- Gathers dry toppings from three outlets side by side and leads them to one spout over a cup.
- Datum: the middle outlet's axis, on the flat front face of the topping block.
- Outlets: 24 mm bores at -70, 0 and +70 mm.
- Hand screws: M5, at ±35 mm, 10 mm above the axis; they hold block and chute together.
- Each outlet has a hanging rubber flap with two M3 screws, 8 mm either side of its axis and 36 mm up.
- A flat front plate closes the chute 35 mm ahead of the block.
- Spout: upright, 22 mm wide inside, starting 137 mm below the axis.
- Nuts, crumbs and sprinkles fall by their own weight.
- Taken off by hand and washed; food contact.
- 200 pieces a year.

The outer outlets reach 82 mm to each side, and everything must end in a 22 mm spout. The back plate is therefore about 200 mm wide just below the outlets and tapers to 19 mm at its foot, 135 mm below the axis. The side walls then slope at 52°, which should keep dry toppings sliding; sticky crumbs need a trial.

It is one laser-cut blank of 1.5 mm 304. Both sloping edges are folded forward by 35 mm, to where the front plate is welded on. The inside stays open from above, so it can be brushed out.

The upper part of the plate lies flat on the block. It has three 25 mm holes over the outlets, two of 5.5 mm for the hand screws and six of 3.4 mm for the flaps. With the two hand screws out, the chute comes away with its flaps.

CAD program (CadQuery, mm):

```python
"""Chute."""

import cadquery as cq

X = cq.Vector(1, 0, 0)
CLEAR = {3: 3.4, 4: 4.5, 5: 5.5, 6: 6.6, 8: 9}


def pair(v, about=0):
    return about - v, about + v


SKIN = 1.5
AUGER_Y = (-70, 0, 70)
AUGER_BORE = 24
HAND_SCREWS = [(y, 10) for y in pair(35)]
FLAP_Z = 36
FLAP_BOLTS = pair(8)
CHUTE = [(100, -20), (9.5, -135)]
CHUTE_DEEP = 35

(wide, top), (narrow, bottom) = CHUTE
part = (
    cq.Workplane("YZ")
    .polyline([
        (narrow, bottom),
        (wide, top),
        (wide - 6, top + 5),
        (wide - 6, FLAP_Z + 8),
        (6 - wide, FLAP_Z + 8),
        (6 - wide, top + 5),
        (-wide, top),
        (-narrow, bottom),
    ])
    .close()
    .extrude(-SKIN)
    .pushPoints([(y, 0) for y in AUGER_Y])
    .circle((AUGER_BORE + 1) / 2)
    .cutBlind(-SKIN)
    .pushPoints(HAND_SCREWS)
    .circle(CLEAR[5] / 2)
    .cutBlind(-SKIN)
    .pushPoints([(y + v, FLAP_Z) for y in AUGER_Y for v in FLAP_BOLTS])
    .circle(CLEAR[3] / 2)
    .cutBlind(-SKIN)
)

for side in (-1, 1):
    low, high = cq.Vector(0, side * narrow, bottom), cq.Vector(0, side * wide, top)
    along = (high - low).normalized()
    across = cq.Plane(origin=low, xDir=along.cross(X) * side, normal=along * side)
    # The section of folded sheet, with an inside radius of one thickness
    flange = (
        cq.Workplane(across)
        .moveTo(-0.5, 0)
        .lineTo(0, 0)
        .tangentArcPoint((2 * SKIN, 2 * SKIN), relative=False)
        .lineTo(2 * SKIN, CHUTE_DEEP)
        .lineTo(SKIN, CHUTE_DEEP)
        .lineTo(SKIN, 2 * SKIN)
        .tangentArcPoint((0, SKIN), relative=False)
        .lineTo(-0.5, SKIN)
        .close()
        .extrude(side * (high - low).Length)
    )
    part = part.union(flange)

result = part
```
